An outdoor pole fuse hangs from one steel arm. This part joins the arm to the fuse's porcelain body.

- The porcelain is a cylinder of 31 mm radius, with a plain band 35 mm high between its sheds.
- Two 8 mm threaded legs of a U-bolt pass the porcelain, 36 mm either side of its axis. Their nuts press with 3.1 kN each, through 16 mm washers, on a face 45 mm from the axis.
- The arm is 36 × 6.35 mm and meets that same face midway between the legs. Its end has a tenon, 20 × 6.35 mm and 3 mm long.
- The hookstick pull and the fuse's weight together tip the joint, in the plane of the arm and the porcelain's axis, with up to 40 N·m.
- Expect rain and -40 to +45 °C.
- Yearly need: 20,000.

Tipping decides the form. The saddle is a channel whose two flanges are cut to a 31 mm radius and bear on the porcelain 29 mm apart. The nuts put about 3.1 kN on each flange. The 40 N·m shifts 40 / 0.029, or 1.4 kN, from one to the other, so neither lifts.

The channel is 32 mm high, within the plain band. Between its bends that leaves 18.9 mm of flat web for the 16 mm washers. The web is 92 mm long, so the washers end 2 mm inside it. The leg holes are 9 mm.

A slot of 20.6 × 6.75 mm takes the arm's tenon and places the arm for welding.

At 20,000 a year it is stamped from 3.04 mm strip. S235 bends easily to the 3.5 mm inside radius and welds well. Hot-dip zinc, 70 µm, follows the welding, so that the heat doesn't burn it off.

CAD program (build123d, mm):

```python
"""Arm saddle."""

from build123d import *

PLATE, PLATE_R = 3.04, 3.5
CORNER_R = 2
M6_HOLE = 6.6
M8_HOLE = 9
CORE_R = 31
BOW_R = 36
SADDLE_X, SADDLE_W, SADDLE_H, SADDLE_TIP_X, SADDLE_TIP_W = 45, 92, 32, 23, 52
ARM_T = 6.35
TENON_W, CENTRE_HOLE_Z = 20, 3
BOLT_Y = 17


def both_sides(points):
    """Half an outline, completed about the sketch's x axis."""
    return [*[(x, -y) for x, y in points], *reversed(points)]


def strip(points, thickness, *radii):
    """Section of a bent strip that lies left of the points; one inside radius for all bends, or one each."""
    points = [Vector(p) for p in points]
    lefts = [(b - a).cross(c - b).Z > 0 for a, b, c in zip(points, points[1:], points[2:])]
    with BuildSketch(mode=Mode.PRIVATE) as section:
        with BuildLine():
            FilletPolyline(points, radius=[r + thickness * left for r, left in zip(radii * len(lefts), lefts)])
            offset(amount=thickness, side=Side.LEFT)
        make_face()
    return section.sketch


for_arm = True

heel_x = SADDLE_X - PLATE - PLATE_R - CORNER_R
with BuildPart() as saddle:
    with BuildSketch(Plane.XZ):
        add(strip(both_sides([(SADDLE_TIP_X, SADDLE_H / 2), (SADDLE_X, SADDLE_H / 2)]), PLATE, PLATE_R))
    extrude(amount=SADDLE_W / 2, both=True)
    with BuildSketch() as plan:
        Polygon(both_sides([(SADDLE_TIP_X, SADDLE_TIP_W / 2), (heel_x, SADDLE_W / 2), (SADDLE_X, SADDLE_W / 2)]))
        Circle(CORE_R, mode=Mode.SUBTRACT)
        fillet(plan.vertices().filter_by(lambda v: v.X < SADDLE_X - 1 and abs(v.Y) > 1), CORNER_R)
    extrude(amount=SADDLE_H, both=True, mode=Mode.INTERSECT)
    with BuildSketch(Plane.YZ.offset(SADDLE_X)):
        with GridLocations(2 * BOW_R, 0, 2, 1):
            Circle(M8_HOLE / 2)
        if for_arm:
            RectangleRounded(TENON_W + 0.6, ARM_T + 0.4, 0.5)
        else:
            with Locations((-BOLT_Y, 0), (0, CENTRE_HOLE_Z), (BOLT_Y, 0)):
                Circle(M6_HOLE / 2)
    extrude(amount=-PLATE, mode=Mode.SUBTRACT)

result = saddle.part
```
